Holds a lamp and its lens in line with a filter wheel. Datum: the wheel's axis, at this part's front face towards the wheel; z runs backwards, away from the wheel; mm.

- Hangs from a deck whose underside is 26.5 above the axis, by two M3 screws 23 apart across it, at z 9.5.
- Light axis: parallel to the wheel's, 18 below it.
- Lens: plano-convex, 12 diameter, f 15, 4.34 thick, flat side to the lamp.
- A light tube plugs in at the front with a spigot 12 diameter, 2 long.
- LED board at the back: M3 screws level with the light axis, ±11.5 to the sides. Its LEDs face forwards.
- A light fork on the front: M3 screws 0.3 below and 19.7 above the axis. Its leads go out backwards between them.
- Floor 26.5 below the axis.
- 1,500 a year.

Lamp, lens and tube must share one axis, so a single milled block carries all three, with both bores from one set-up. It is a sawn aluminium bar, 52 x 32 x 19, anodised black inside and out.

The lens sets the thickness. Its seat is 6.5 deep: 4.34 of lens, 2 of spigot and a little spare. From there 12.5 mm remain to the LED board. With the path inside the glass, and less the LED's own height, that comes to about the 15 mm focal length, so the light leaves nearly parallel.

The front bore is 12.1, the lamp's bore behind it 10, which leaves a ledge for the lens. Below the front bore 1.45 mm of metal remains, and the block ends 1 above the floor.

Board, fork and hanging screws all use blind M3 threads, 7.5 deep. A 6 mm hole passes the fork's leads.

CAD program (FreeCAD, mm):

```python
"""Lamp block. Holds the condenser in front of the LEDs, and the wheel's sensor."""

import math

import FreeCAD as App
import Part
from FreeCAD import Vector

DECK_Z = 64
DECK_T = 2
UNDER_Z = DECK_Z - DECK_T
SENSOR_HOLES = (-10, 10)
LEAD_HOLE = 6
WHEEL_Z = 35.5
SOURCE_W = 32
SOURCE_LOW = 25.5
SOURCE_TOP, SOURCE_HOLES, SOURCE_THREAD = WHEEL_Z - UNDER_Z, (-11.5, 11.5), 7.5
LAMP_T = 19
CONDENSER_D = 12
CONDENSER_SEAT = 6.5
LAMP_BORE = 10
FILTER_R = 18
PLACES = 8
FILTERS = [(FILTER_R * math.cos(a), FILTER_R * math.sin(a)) for a in (2 * math.pi * k / PLACES for k in range(PLACES))]
WHEEL_FORK = (-9.7, 0)
LED_HOLES = [(FILTER_R, y) for y in (-11.5, 11.5)]
CORE = {2: 1.6, 2.5: 2.05, 3: 2.5}  # tap drills


def holes(shape, d, z0, z1, at):
    for x, y in at:
        shape = shape.cut(Part.makeCylinder(d / 2, z1 - z0, Vector(x, y, z0)))
    return shape


def tapped(shape, d, depth, at, into):
    """Blind threads from the points at, along into; the tap drill goes 1 deeper."""
    for p in at:
        shape = shape.cut(Part.makeCylinder(d / 2, depth, Vector(*p), Vector(*into)))
        shape = shape.cut(Part.makeCylinder(CORE[d] / 2, depth + 1, Vector(*p), Vector(*into)))
    return shape


def source_blank(thick):
    """A block about the filter wheel's axis; -x points up to the deck, from which it hangs."""
    blank = Part.makeBox(SOURCE_LOW - SOURCE_TOP, SOURCE_W, thick, Vector(SOURCE_TOP, -SOURCE_W / 2, 0))
    return tapped(blank, 3, SOURCE_THREAD, [(SOURCE_TOP, y, thick / 2) for y in SOURCE_HOLES], (1, 0, 0))


WHEEL_SENSOR_HOLES = [(WHEEL_FORK[0] + x, 0) for x in SENSOR_HOLES]

block = source_blank(LAMP_T)
block = holes(block, LAMP_BORE, 0, LAMP_T, FILTERS[:1])
block = holes(block, CONDENSER_D + 0.1, 0, CONDENSER_SEAT, FILTERS[:1])
block = holes(block, LEAD_HOLE, 0, LAMP_T, [WHEEL_FORK])
block = tapped(block, 3, SOURCE_THREAD, [(x, y, 0) for x, y in WHEEL_SENSOR_HOLES], (0, 0, 1))
block = tapped(block, 3, SOURCE_THREAD, [(x, y, LAMP_T) for x, y in LED_HOLES], (0, 0, -1))

result = block
Part.show(result)
```
